A servo tilts the camera of a toy quadcopter through 180°, and this gear on the camera's shaft must turn by the same angle as the servo's. The servo's axis is parallel and 17.0 mm away, its gear will be nylon with teeth to match, and its stall torque is 20 mN·m. Measured from the shoulder on the camera's shaft, a stub 5 mm across with two flats 3.6 mm apart stands out 1.6 mm and takes a 1.4 mm screw with a 5 mm washer head in its end; a wall follows at 3.8 mm, and slants in to 2.3 mm at a point 9 mm ahead of the axis. Another wall stands 9.4 mm ahead of the axis, and a floor lies 11.6 mm below it. There is no lubrication, and 100,000 are needed a year.

Equal angles at 17 mm between axes call for two equal gears of 17 mm pitch diameter. Module 0.5 gives 34 teeth. The tips reach 9 mm from the axis, 2.6 mm clear of the floor but only 0.4 mm clear of the wall ahead. Beside the foremost teeth a gear 1.8 mm wide leaves 0.5 mm to the slanted wall, so it has little room to grow either way.

At stall the teeth carry 20/8.5 = 2.4 N. On a face 1.8 mm wide that bends a tooth at about 2.4/(1.8 x 0.5 x 0.37) = 7 MPa, little for acetal. Acetal also runs dry against nylon, and moulding forms teeth and bore in one shot.

The width does a second job. It is 0.2 mm more than the stub's length, so the screw's washer head clamps the gear to the shoulder and not the stub's end. The bore has two flats 3.7 mm apart, which carry the torque, so the screw need not.

The teeth are thinned for 0.1 mm of backlash in the pair. At 8.5 mm radius that lets the camera nod by about 0.7° unless something drags on it.

CAD program (CadQuery, mm):

```python
"""Camera gear."""

import math
import cadquery as cq

TRUNNION_D = 5
TRUNNION_FLATS = 3.6
MODULE = 0.5
GEAR_TEETH = 34
GEAR_W = 1.8


def polar(r, angle, x=0, y=0):
    return x + r * math.cos(math.radians(angle)), y + r * math.sin(math.radians(angle))


bore = TRUNNION_D
flats = TRUNNION_FLATS

pitch = MODULE * GEAR_TEETH / 2
base, tip, root = pitch * math.cos(math.radians(20)), pitch + MODULE, pitch - 1.25 * MODULE
involute = lambda r: math.degrees(math.sqrt((r / base) ** 2 - 1) - math.acos(base / r))
half = lambda r: 90 / GEAR_TEETH - math.degrees(0.025 / pitch) + involute(pitch) - involute(max(r, base))

profile = cq.Workplane("XY").moveTo(*polar(root, -half(root)))
for k in range(GEAR_TEETH):
    a = 360 * k / GEAR_TEETH
    rise, fall = ([polar(r, a + side * half(r)) for r in (root, pitch, tip)] for side in (-1, 1))
    if k:
        profile = profile.lineTo(*rise[0])
    profile = profile.threePointArc(rise[1], rise[2]).lineTo(*fall[2]).threePointArc(fall[1], fall[0])
gear = profile.close().extrude(GEAR_W)

bore_r = (bore + 0.1) / 2
flat_y = (flats + 0.1) / 2
flat_x = math.sqrt(bore_r**2 - flat_y**2)
trunnion_hole = (
    cq.Workplane("XY", origin=(0, 0, -1))
    .moveTo(flat_x, -flat_y)
    .threePointArc((bore_r, 0), (flat_x, flat_y))
    .lineTo(-flat_x, flat_y)
    .threePointArc((-bore_r, 0), (-flat_x, -flat_y))
    .close()
    .extrude(4)
)

result = gear.cut(trunnion_hole)
```
